- One length of the buoyancy on a towed sonar body for 3,000 m; it should lift at least 100 kg in seawater.
- Datum: the frame's deck, the centre line and the front seam. The rear seam is 780 mm aft; leave 3 mm at each seam.
- The next blocks are 760 mm wide, upright to 154 mm, then R220 shoulders and an R600 crown, 409 mm high; the rear one's crown is cut to a flat 364 mm up, for the rails.
- Leads run through under the blocks, in a way 320 mm wide and 110 mm high.
- Four M12 studs stand in 22 mm tubes, 195 mm off centre, 185 and 665 mm aft. The front pair's tubes end 352 mm up, under nuts and 37 mm washers.
- Lifting rails lie across the rear pair, 364 mm up, from 615 mm aft. Those studs carry 8.8 kN each.
- Two a year.

Ordinary foam would collapse at 30 MPa, so this is syntactic foam of 0.42 g/cm3. The block is 777 mm long and keeps its neighbours' section. It holds about 0.182 m3, weighs 76 kg and lifts 0.182 x (1,025 - 420) = 110 kg.

It is routed from a sawn block, which needs no mould for two a year, and then painted.

The stud bores are 22.2 mm, which leaves a thin bond line round the tubes. The tubes take the studs' pull, so the foam is not squeezed. Round the front pair, 55 mm wells give room for washer and socket.

For the rails, the crown is cut to a flat 364 mm up. The flat starts 10 mm ahead of them and runs out in a 45 degree ramp with a 12 mm cove, so there is no sharp inner corner to crack.

The model, in FreeCAD:

```python
"""Fore block, in the vehicle's own coordinates: x to port, y aft, z up.

The deck lies at z = 376, and the middle of the front seam at y = 545.
"""

import FreeCAD as App
import Part
from FreeCAD import Vector
from math import asin, cos, degrees, radians, sin

SIDES = (1, -1)  # port, starboard
UP = Vector(0, 0, 1)
DOWN = Vector(0, 0, -1)
RIM_WALL = 6
RIM_Z = 370
DECK_Z = RIM_Z + RIM_WALL
FOAM_X, SHOULDER_R, CROWN_R, SPRING_Z = 380, 220, 600, 530
CORE_X, CORE_R = FOAM_X - SHOULDER_R, CROWN_R - SHOULDER_R
CROWN_ANGLE = degrees(asin(CORE_X / CORE_R))
CROWN_CENTRE_Z = SPRING_Z - CORE_R * cos(radians(CROWN_ANGLE))
CROWN_Z = CROWN_CENTRE_Z + CROWN_R
NOSE_Y, SEAM_YS, TAIL_Y, SEAM_GAP = 15, (545, 1325, 1860, 2500), 3280, 3
BLOCK_ENDS = list(zip([NOSE_Y] + [y + SEAM_GAP / 2 for y in SEAM_YS], [y - SEAM_GAP / 2 for y in SEAM_YS] + [TAIL_Y]))
LIFT_Y, FLAT_Z, FLAT_L, COVE_R = 1605, 740, 910, 12
CHANNEL_W, CHANNEL_H, CHANNEL_Y = 320, 110, 260  # way for the leads
STUD_X = 195
FORE_STUD_Y = 730
STUD_SEAT_Z = 728
RAIL_STUD_PITCH = 790
STUD_WELL_D = 55
RAIL_STUD_YS = (LIFT_Y - RAIL_STUD_PITCH / 2, LIFT_Y + RAIL_STUD_PITCH / 2)
SLEEVE_D = 22
BOND_GAP = 0.2


def arch(y):
    """The foam's section at y: upright sides, two shoulders and the crown."""
    blend_x = CROWN_R * sin(radians(CROWN_ANGLE))
    blend_z = CROWN_CENTRE_Z + CROWN_R * cos(radians(CROWN_ANGLE))
    middle = radians((90 + CROWN_ANGLE) / 2)  # of the shoulder, from upright
    shoulder_x = CORE_X + SHOULDER_R * sin(middle)
    shoulder_z = SPRING_Z + SHOULDER_R * cos(middle)

    port_deck, port_side = Vector(FOAM_X, y, DECK_Z), Vector(FOAM_X, y, SPRING_Z)
    port_blend = Vector(blend_x, y, blend_z)
    starboard_deck, starboard_side = Vector(-FOAM_X, y, DECK_Z), Vector(-FOAM_X, y, SPRING_Z)
    starboard_blend = Vector(-blend_x, y, blend_z)
    curves = [
        Part.LineSegment(starboard_side, starboard_deck),
        Part.LineSegment(starboard_deck, port_deck),
        Part.LineSegment(port_deck, port_side),
        Part.Arc(port_side, Vector(shoulder_x, y, shoulder_z), port_blend),
        Part.Arc(port_blend, Vector(0, y, CROWN_Z), starboard_blend),
        Part.Arc(starboard_blend, Vector(-shoulder_x, y, shoulder_z), starboard_side),
    ]
    return Part.Face(Part.Wire([c.toShape() for c in curves]))


def cut_channel(block):
    return block.cut(Part.makeBox(CHANNEL_W, TAIL_Y, CHANNEL_H, Vector(-CHANNEL_W / 2, CHANNEL_Y, DECK_Z)))


def cut_flat(block):
    """The flat under the rails, which runs out in a ramp at each end."""
    rise = 2 * (CROWN_Z - FLAT_Z)
    y0, y1 = LIFT_Y - FLAT_L / 2, LIFT_Y + FLAT_L / 2
    points = [(y0, FLAT_Z), (y1, FLAT_Z), (y1 + rise, FLAT_Z + rise), (y0 - rise, FLAT_Z + rise), (y0, FLAT_Z)]
    profile = Part.Face(Part.makePolygon([Vector(-FOAM_X, y, z) for y, z in points]))
    notch = profile.extrude(Vector(2 * FOAM_X, 0, 0))
    coves = [e for e in notch.Edges
             if abs(e.CenterOfMass.x) < 1e-3 and abs(e.CenterOfMass.z - FLAT_Z) < 1e-3]
    return block.cut(notch.makeFillet(COVE_R, coves))


def cut_stud_ways(block, studs):
    """For each (x, y, seat): the sleeve's bore, and a well for the nut unless a rail lies there."""
    for x, y, seat in studs:
        at = Vector(x, y, seat)
        block = block.cut(Part.makeCylinder((SLEEVE_D + BOND_GAP) / 2, seat - DECK_Z, at, DOWN))
        if seat != FLAT_Z:
            block = block.cut(Part.makeCylinder(STUD_WELL_D / 2, CROWN_Z - seat, at, UP))
    return block


FORE_STUDS = [(s * STUD_X, FORE_STUD_Y, STUD_SEAT_Z) for s in SIDES]
RAIL_STUDS = [(s * STUD_X, y, FLAT_Z) for y in RAIL_STUD_YS for s in SIDES]
ends = BLOCK_ENDS[1]
studs = FORE_STUDS + RAIL_STUDS[:2]

block = arch(ends[0]).extrude(Vector(0, ends[1] - ends[0], 0))
block = cut_channel(block)
block = cut_flat(block)
block = cut_stud_ways(block, studs)

result = block.removeSplitter()
Part.show(result)
```
